- Ties the two side plates of a cutter's frame into a box. Two stand upright, and one lies across between them.
- Side plates: inner faces 72 mm apart. Each has a pocket for every web, 3.4 deep and 13.1 wide, with a straight length of 40.
- The upright webs' facing sides are 160 mm apart, and the third fills that distance.
- Hoses cross 83 mm above the middle of the upright pockets.
- Load: about 35 kN of shear along each upright, when the excavator pushes the tips to front or rear. The plates also stretch at every cut.
- Must hold the plates in position for welding.
- 450 a year, in wet concrete dust.

One shape can do all three jobs. The cross web has to be 160 mm long, and an upright of the same length ends 80 mm above its pocket's middle, 3 mm under the hoses. So there is one laser-cut blank, 72 x 160 mm, and nothing to mix up in the welding jig.

A tab 40 mm long and 3 mm high on each long edge drops into the plates' pockets. It stops 0.4 mm short of their floor, so the 72 mm edges, and not the tabs, set the plates' distance.

The thickness is 12.7 mm, which leaves 0.4 mm of play in the pockets. Shear is only 35,000/(160 × 12.7) = 17 MPa, so S355 is ample, and it welds easily to harder plate. What limits the life is the weld at the web's ends, where the plates stretch at each cut. A stronger steel wouldn't help there.

CAD program (CadQuery, mm):

```python
"""Web, lying flat. X runs from plate to plate, and Y along the web from one end, an upright's foot; the pockets' middle is at Y = 80."""

import cadquery as cq

T_EAR = 12.7
FRAME_IN = 36
WEB_X = 80
WEB_TAB = (40, 3)

thickness = T_EAR

result = (
    cq.Workplane("XY", origin=(0, WEB_X, 0))
    .rect(2 * FRAME_IN, 2 * WEB_X)
    .extrude(thickness)
    .union(
        cq.Workplane("XY", origin=(0, WEB_X, 0))
        .rect(2 * (FRAME_IN + WEB_TAB[1]), WEB_TAB[0])
        .extrude(thickness)
    )
)
```
